The shell is the wall of an ash vacuum cleaner's tank. Heights are from the floor; angles are about the tank's axis.

- A separate steel bottom, fitting a 299 mm bore, closes the lower end airtight.
- The lid's foam seal, radius 148 to 154, presses on the top edge at height 333. A plastic stop ring on the lid lands there too, at radius 154 to 155. The lid's groove leaves room out to radius 156.8.
- Suction port at 180°, height 252: a 48 mm air hole, and four 3.5 mm screws 35 mm to either side, at heights 228 and 280.
- Latch seats at +90° and -90°: two 3.5 mm screws each, at heights 298 and 318.
- Vacuum inside: design for 25 kPa.
- Contents: ash up to 40 °C, now and then an ember.
- 60,000 a year.

Embers rule out plastic, so the shell is 0.5 mm DC01 steel, painted. Hoop stress is small (0.025 x 150/0.5 = 7.5 MPa); buckling decides. A perfect plain shell holds about 56 kPa, and the port hole and dents take from that. Two rolled beads, about 4.7 mm deep at heights 87.5 and 182, leave a longest free stretch of 151 mm and roughly double the figure. They stay below all the holes.

The blank is pierced flat, rolled and seam welded at the rear, opposite the port. Piercing first keeps the holes cheap to place, but they must be laid out on the developed length. Screw holes are 4.5 mm at the port and 4 mm at the latches, for play.

The top edge is curled outward, 6.5 mm wide. It gives the seal a round face without a raw edge, stiffens the rim and ends at radius 156, inside the lid's groove. The lower edge is hooked outward for a lock seam with the bottom.

The model, in FreeCAD:

```python
"""Tank shell."""

import math
import FreeCAD as App
import Part
from FreeCAD import Vector

TANK_R, TANK_TOP, SHEET, CURL = 150, 333, 0.5, 6.5
BEADS, BEAD_HALF, BEAD_TIP = (87.5, 182), 8.5, 6.5
PORT_Z = 252
BORE_R = 23.5
PORT_SCREWS = [(u, v) for u in (-35, 35) for v in (-24, 28)]
SEAT_SCREWS = (298, 318)
LATCH_SIDES = (0, 180)


def inset(points, t):
    """The same run of corners, t further to its left."""
    run = [Vector(p[0], 0, p[1]) for p in points]
    ways = [(b - a).normalize() for a, b in zip(run, run[1:])]
    moved = []
    for p, at, a, b in zip(points, run, ways[:1] + ways, ways + ways[-1:]):
        at = at + Vector(-a.z - b.z, 0, a.x + b.x) * (t / (1 + a.dot(b)))
        moved.append((at.x, at.z, *(max(r + t * math.copysign(1, a.cross(b).y), 0.1) for r in p[2:])))
    return moved


def band(points, t):
    return points + inset(points, t)[::-1]


def outline(points):
    """A closed profile through (x, z) or (x, z, corner radius); it starts at a sharp corner."""
    run = [Vector(p[0], 0, p[1]) for p in points]
    edges = []
    last = run[0]
    for p, before, at, after in zip(points[1:], run, run[1:], run[2:] + run[:1]):
        if len(p) == 2:
            edges.append(Part.LineSegment(last, at).toShape())
            last = at
            continue
        a = (at - before).normalize()
        b = (after - at).normalize()
        half = a.getAngle(b) / 2
        reach = p[2] * math.tan(half)
        start, end = at - a * reach, at + b * reach
        middle = at + (b - a).normalize() * (p[2] / math.cos(half) - p[2])
        edges.append(Part.LineSegment(last, start).toShape())
        edges.append(Part.Arc(start, middle, end).toShape())
        last = end
    edges.append(Part.LineSegment(last, run[0]).toShape())
    return Part.Face(Part.Wire(edges))


TANK_HOLES = [
    (180, PORT_Z, 2 * BORE_R + 1),
    *((180 + math.degrees(math.asin(u / TANK_R)), PORT_Z + v, 4.5) for u, v in PORT_SCREWS),
    *((a - 90, z, 4) for a in LATCH_SIDES for z in SEAT_SCREWS),
]
INNER_R = TANK_R - SHEET

hook = [(INNER_R + 3, 3.5), (INNER_R + 3, SHEET, 1.45), (INNER_R, SHEET, 1.45)]
beads = [
    p
    for z in BEADS
    for p in ((INNER_R, z - BEAD_HALF, 5), (INNER_R + BEAD_TIP, z, 7), (INNER_R, z + BEAD_HALF, 5))
]
curl = [
    (INNER_R, TANK_TOP, 3.2),
    (INNER_R + CURL, TANK_TOP, 3.2),
    (INNER_R + CURL, TANK_TOP - CURL, 3.2),
    (INNER_R + 2, TANK_TOP - CURL),
]

shell = outline(band(hook + beads + curl, -SHEET)).revolve(Vector(0, 0, 0), Vector(0, 0, 1), 360)
for angle, z, d in TANK_HOLES:
    hole = Part.makeCylinder(d / 2, 12, Vector(TANK_R - 8, 0, z), Vector(1, 0, 0))
    hole.rotate(Vector(0, 0, 0), Vector(0, 0, 1), angle)
    shell = shell.cut(hole)

result = shell
Part.show(result)
```
